Inside each wing of a drone, 448 mm from the centreline, something must tie the main spar to the rear spar and hold the two skins apart. Distances are aft of the root's leading edge, heights from the chord plane. The main spar's 3 mm web ends at 109.5 mm, with 6 x 1 mm caps that overhang it by 1.5 mm; the 2 mm rear spar begins at 213 mm. Both have mortises for a 2 mm plate, 6.3 mm and 4.3 mm high, at mid-depth. The skins' insides are about 25 mm apart in front and 11.5 mm behind. Three 3 mm foam strips cross at 136, 161 and 188 mm, from skin to skin, but just inboard of the rib the first two are cut away below to bridge a servo frame. That frame's 1.2 mm flange lies on the lower skin from 127 to 183 mm, and ends 447 mm from the centreline, at the rib's face. A servo lead and, in the port wing, two hoses pass at 122 to 129 mm, 4 to 9 mm up. At 4 g it carries about 12 N upward. Eighty a year.

Twelve newtons is little: over the front tab's 6 × 2 mm it makes 1 MPa. The rib's real work is to keep the skins and spars in place while the glue sets, so it should locate itself.

It is laser-cut from 2 mm plywood. A tab 6 mm high goes through the main web and one 4 mm high through the rear spar. Its front corners are notched for the spar caps. The edge follows the skins with 0.15 mm left for glue. The servo frame's flange ends at the rib's face with no play, so a frame glued in slightly too far out would keep the rib off the lower skin. The frame's designer is asked to draw that end of the flange 1 mm shorter. The rib can shift 0.15 mm in its mortises; if the frame lies 0.5 mm out of place as well, 1 - 0.15 - 0.5 = 0.35 mm stays free. The rib itself keeps its whole lower edge: a notch over the flange would take 56 mm, more than half, of its glue line from that skin.

Three slots, 3.3 mm wide, are cut from above to mid-depth, so that foam strips slotted from below drop in and both pieces still reach both skins; only on the rib's inboard side, over the servo frame, do the first two strips reach the upper skin alone. Beside the slots there are three openings. The first, 10 mm across at 126 mm, takes the hoses and the lead. The other two are rounded slots that save weight.

The model, in FreeCAD:

```python
"""Flap rib, laid flat: x is the distance aft, y the height from the chord plane, z runs along the span from the rib's middle.
The functions call the distance aft y, the height z and the place along the span x."""

import math
import FreeCAD as App
import Part
from FreeCAD import Vector

GLUE = 0.05  # bond line
BOND = 0.15  # bond line round what is glued into a printed or laser-cut seat, or inside a formed skin
PLAY = 0.3  # round printed and laser-cut fits
PLY = 3
THIN_PLY = 2
WING = {
    "lead": [(0, 0), (250, 7), (500, 17), (750, 33), (900, 52), (1050, 76), (1200, 106), (1350, 144), (1430, 174), (1475, 208), (1497, 245), (1504, 268)],
    "trail": 277, "upper": (0.145, 0.8, 1.5), "lower": (0.038, 0.3, 3.2),  # slope, share of the chord from which it is flat, fullness of the nose
    "wall": 0.7}
EDGE = 0.7  # half the trailing edge's thickness
SPAR_Y = 108
CAP = (6, 1)
REAR_SPAR_AHEAD = 8
STRINGER_YS = (32, 57, 82, 136, 161, 188)
STRINGER_T = 3
REAR_RIBS = (300, 448, 760, 910)
WEB_TAB, REAR_TAB = 6, 4  # height of the ribs' tabs in the spars
RIB_HOLES = [(126, 0, 10), (148.5, 14, 10), (174.5, 16, 7)]
FLAP_CHORD = 55


def smooth(rows, t):
    """The values at t on smooth curves through the rows."""
    def slope(i, j):
        a, b, c = rows[max(i - 1, 0)], rows[i], rows[min(i + 1, len(rows) - 1)]
        if a is b or b is c:
            return (c[j] - a[j]) / (c[0] - a[0])
        h, g = b[0] - a[0], c[0] - b[0]
        return ((b[j] - a[j]) / h * g + (c[j] - b[j]) / g * h) / (h + g)

    k = min(max(sum(row[0] <= t for row in rows) - 1, 0), len(rows) - 2)
    a, b = rows[k], rows[k + 1]
    h = b[0] - a[0]
    u = (t - a[0]) / h
    return [(1 + 2 * u) * (1 - u) ** 2 * a[j] + u * (1 - u) ** 2 * h * slope(k, j)
            + u * u * (3 - 2 * u) * b[j] + u * u * (u - 1) * h * slope(k + 1, j) for j in range(1, len(a))]


def steps(a, b, count):
    return [a + (b - a) * k / count for k in range(count + 1)]


def curve(points, first, last):
    """A spline through the points at even parameters, with its end tangents."""
    spline = Part.BSplineCurve()
    spline.interpolate(Points=points, Parameters=[float(k) for k in range(len(points))],
                       InitialTangent=first, FinalTangent=last)
    return spline.toShape()


def chord_line(panel, x):
    lead = smooth(panel["lead"], x)[0]
    return lead, panel["trail"] - lead


def skin_point(panel, x, u, side, inset=0):
    """(y, z) at the share u of the chord, on the upper (1) or lower (-1) side."""
    def on(x, root_u):
        lead, chord = chord_line(panel, x)
        slope, flat, power = panel["upper"] if side > 0 else panel["lower"]
        u = root_u ** 2
        return Vector(lead + u * chord, (slope * chord * (1 - u) + EDGE) * math.sqrt(1 - max(1 - u / flat, 0) ** power), 0)

    t = math.sqrt(u)
    along = (on(x, t + 0.002) - on(x, t - 0.002)).normalize() if u else Vector(0, 1, 0)
    out = Vector(-along.y, along.x, 0)
    flare = (on(x + 0.5, t) - on(x - 0.5, t)).dot(out)
    p = on(x, t) - out * (inset * math.hypot(1, flare))
    return Vector(p.x, side * p.y, 0)


def skin_z(panel, x, y, side, inset):
    lead, chord = chord_line(panel, x)
    u = (y - lead) / chord
    for _ in range(3):
        u += (y - skin_point(panel, x, u, side, inset).x) / chord
    return skin_point(panel, x, u, side, inset).y


def mid_z(panel, x, y):
    return sum(skin_z(panel, x, y, side, 0) for side in (1, -1)) / 2


def skin_line(panel, x, side, inset=0, back=1):
    points = [skin_point(panel, x, back * t * t, side, inset) for t in steps(0, 1, 14)]
    return curve(points, Vector(0, points[1].y, 0), (points[-1] * 3 - points[-2] * 4 + points[-3]) * 0.5)


def aerofoil(panel, x, inset=0, back=1):
    """The section at x in (y, z), as far aft as the share back of the chord."""
    upper, lower = skin_line(panel, x, 1, inset, back), skin_line(panel, x, -1, inset, back)
    return Part.Wire([upper, Part.makeLine(upper.Vertexes[-1].Point, lower.Vertexes[-1].Point), lower])


def plate(wire, thickness):
    """A flat piece, half to each side of its sketch."""
    solid = Part.Face(wire).extrude(Vector(0, 0, thickness))
    return solid.translated(Vector(0, 0, -thickness / 2))


def block(y, z, length, height):
    """A rectangular piece of the rib's thickness, centred on (y, z)."""
    return Part.makeBox(length, height, THIN_PLY, Vector(y - length / 2, z - height / 2, -THIN_PLY / 2))


def hole(y, z, length, height):
    """A lightening hole, round if it is no longer than high."""
    r = height / 2
    if length <= height:
        return Part.makeCylinder(r, THIN_PLY, Vector(y, z, -THIN_PLY / 2))
    d = length / 2 - r
    a, b = Vector(y - d, z - r, 0), Vector(y + d, z - r, 0)
    c, e = Vector(y + d, z + r, 0), Vector(y - d, z + r, 0)
    return plate(Part.Wire([
        Part.makeLine(a, b),
        Part.Arc(b, Vector(y + d + r, z, 0), c).toShape(),
        Part.makeLine(c, e),
        Part.Arc(e, Vector(y - d - r, z, 0), a).toShape()]), THIN_PLY)


def bond_inset(panel):
    return panel["wall"] + BOND


def spar_z(panel, x, y, thickness, side, deeper=0):
    """How far up (1) or down (-1) a plate that stands along the span reaches there."""
    return side * (min(side * skin_z(panel, x, y + dy, side, bond_inset(panel)) for dy in (-thickness / 2, thickness / 2)) - deeper)


def rib(panel, x, front, holes):
    """The part of a section between front and the rear spar, with lightening holes at (y, length, height),
    a tab for the rear spar, and a slot from above for each stringer"""
    rear = panel["trail"] - FLAP_CHORD - REAR_SPAR_AHEAD
    back = rear - THIN_PLY / 2 - GLUE
    body = plate(aerofoil(panel, x + THIN_PLY / 2, bond_inset(panel), 0.9), THIN_PLY)
    body = body.common(block((front + back) / 2, 0, back - front, 60))
    body = body.fuse(block(rear - THIN_PLY / 2, mid_z(panel, x, rear), 2 * THIN_PLY, REAR_TAB)).removeSplitter()
    for y in STRINGER_YS:
        if front + STRINGER_T < y < back:
            body = body.cut(block(y, mid_z(panel, x, y) - BOND + 15, STRINGER_T + PLAY, 30))
    for y, length, height in holes:
        body = body.cut(hole(y, mid_z(panel, x, y), length, height))
    return body


x = REAR_RIBS[1]

web = SPAR_Y + PLY / 2 + GLUE
body = rib(WING, x, web, RIB_HOLES)
body = body.fuse(block(SPAR_Y + PLY / 2, mid_z(WING, x, SPAR_Y), 2 * PLY, WEB_TAB)).removeSplitter()
for up in (1, -1):
    z = spar_z(WING, x, SPAR_Y, CAP[0], up, CAP[1] + BOND) + 5 * up
    body = body.cut(block(SPAR_Y, z, CAP[0] + PLAY, 10))

result = body.removeSplitter()
Part.show(result)
```
